Service door for the side of a hire firm's welding cart, one on the left and one on the right: 600 a year. One person lifts it off to reach the electrical units, so keep it under 6 kg.

Coordinates: y back from the cart's front, z up from the ground. The opening in the 2 mm side wall reaches from y 246 to 874 and z 140 to 666. Its upper front corner is cut off in line with a sloping panel, from about (246, 591) to (317, 666). The door lies flush with the wall, against a rail above and one below. It stands on two 8 mm headed studs, welded to its inner face at y 501 and 721, z 162, which sit in notches of the lower rail. An M6 stud for its earth lead is welded to the same face at y 295, z 230.

Two key locks with 19 mm bodies, flattened to 16, must sit at y 384 and 838, z 639, where the upper rail has its notches. The units inside need 400 cm² of free opening per side. Nothing thicker than 12 mm may pass.

Left and right would normally be two parts. A flat sheet with no folds can be turned over, so one 2 mm S235 blank serves both sides; the studs are welded to whichever face is then the inner one. The edges are broken 0.3 mm on both faces.

It is 624 × 522 mm with its upper front corner cut off, and leaves 2 mm to the wall all round. The rails behind it keep it flat, so it needs no flanges.

The vent is 35 columns of 8 × 52 mm slots, alternately four and three, 123 in all, with a round hole at both ends of each column. That opens about 530 cm². 8 mm is too narrow for a 12 mm object. The door then weighs about 4.2 kg.

The lock holes are 19.2 mm across with flats at 16.2, so the locks can't turn in the sheet. The outline and all openings are laser cut in one setting, before the edges are brushed and the studs welded on.

The part in FreeCAD (millimetres):

```python
"""Side door, drawn lying flat: x here is the cart's y, and y here is the cart's z."""

import FreeCAD as App
import Part
from FreeCAD import Vector

TOP_Z = 688
TOP_THICK = 3
SHEET = 2
EDGE_BREAK = 0.3  # the cut edges of the cart's outer sheets are brushed off so far on both sides, before bending, welding and coating
DOOR_LOW = 142
SIDE_DOOR_Y, SIDE_DOOR_TOP, SIDE_DOOR_KNEE = (248, 872), 664, (318, 590)
SLOT_WIDE, SLOT_LONG, SLOT_COLUMN, SLOT_ROW, SLOT_DOT = 8, 52, 14, 76, 39
SIDE_VENT = (580, 370, 35, 4)
SIDE_LOCKS = 454
SIDE_RAIL_Y = 611
RAIL_WIDE = 60
RAIL_EDGE = 14
LOCK = 19
LOCK_FLATS = 16
LOCK_PLAY = 0.2
UNDER_TOP = TOP_Z - TOP_THICK


def cut_edges(sheet):
    """All edges of a flat sheet but those across its thickness."""
    return [edge for edge in sheet.Edges if edge.BoundBox.ZLength < SHEET / 2]


def side_door_outline():
    (front, rear), (knee_y, knee_z), low, top = SIDE_DOOR_Y, SIDE_DOOR_KNEE, DOOR_LOW, SIDE_DOOR_TOP
    return [(front, low), (rear, low), (rear, top), (knee_y, top), (front, knee_z)]


RAIL_LINE = RAIL_EDGE - RAIL_WIDE  # height of the locks from the upper rail's top edge


def lock_body(play=0):
    """A cam lock's body, with its two flats."""
    wide = LOCK_FLATS + play
    flats = Part.makeBox(wide, 2 * LOCK, SHEET, Vector(-wide / 2, -LOCK, 0))
    return Part.makeCylinder((LOCK + play) / 2, SHEET).common(flats)


def vent(middle, height, columns, rows):
    """Staggered slots with a round hole at each end of a column: (slots, holes)."""
    slots, holes = [], []
    for k in range(columns):
        x, count = middle + (k - (columns - 1) / 2) * SLOT_COLUMN, rows - k % 2
        slots += [(x, height + (row - (count - 1) / 2) * SLOT_ROW) for row in range(count)]
        holes += [(x, height + way * ((count - 1) / 2 * SLOT_ROW + SLOT_DOT)) for way in (-1, 1)]
    return slots, holes


def slot_body():
    """An upright slot with round ends."""
    r, s = SLOT_WIDE / 2, (SLOT_LONG - SLOT_WIDE) / 2
    outline = Part.Wire([
        Part.LineSegment(Vector(r, -s, 0), Vector(r, s, 0)).toShape(),
        Part.Arc(Vector(r, s, 0), Vector(0, s + r, 0), Vector(-r, s, 0)).toShape(),
        Part.LineSegment(Vector(-r, s, 0), Vector(-r, -s, 0)).toShape(),
        Part.Arc(Vector(-r, -s, 0), Vector(0, -s - r, 0), Vector(r, -s, 0)).toShape(),
    ])
    return Part.Face(outline).extrude(Vector(0, 0, SHEET))


def vent_opening(body):
    """The room of one opening in a panel, with its broken edges."""
    land = Part.makeBox(2 * SLOT_LONG, 2 * SLOT_LONG, SHEET, Vector(-SLOT_LONG, -SLOT_LONG, 0)).cut(body)
    land = land.makeChamfer(EDGE_BREAK, cut_edges(land))
    side = 1.5 * SLOT_LONG
    return Part.makeBox(side, side, SHEET, Vector(-side / 2, -side / 2, 0)).cut(land)


def panel(edge, pattern, locks=()):
    """A flat sheet with a vent."""
    slots, dots = vent(*pattern)
    slot, dot = vent_opening(slot_body()), vent_opening(Part.makeCylinder(SLOT_WIDE / 2, SHEET))

    points = [Vector(x, y, 0) for x, y in edge]
    sheet = Part.Face(Part.makePolygon(points + points[:1])).extrude(Vector(0, 0, SHEET))
    corners = [e for e in sheet.Edges if e.BoundBox.ZLength > SHEET / 2]
    sheet = sheet.makeFillet(SHEET, corners)
    for x, y in locks:
        sheet = sheet.cut(lock_body(LOCK_PLAY).translated(Vector(x, y, 0)))
    sheet = sheet.makeChamfer(EDGE_BREAK, cut_edges(sheet))

    openings = [slot.translated(Vector(x, y, 0)).Solids[0] for x, y in slots]
    openings += [dot.translated(Vector(x, y, 0)).Solids[0] for x, y in dots]
    return sheet.cut(openings)


SIDE_DOOR_LOCKS = [(SIDE_RAIL_Y + side * SIDE_LOCKS / 2, UNDER_TOP + RAIL_LINE) for side in (-1, 1)]


def make_side_door():
    return panel(side_door_outline(), SIDE_VENT, locks=SIDE_DOOR_LOCKS)


result = make_side_door()
Part.show(result)
```
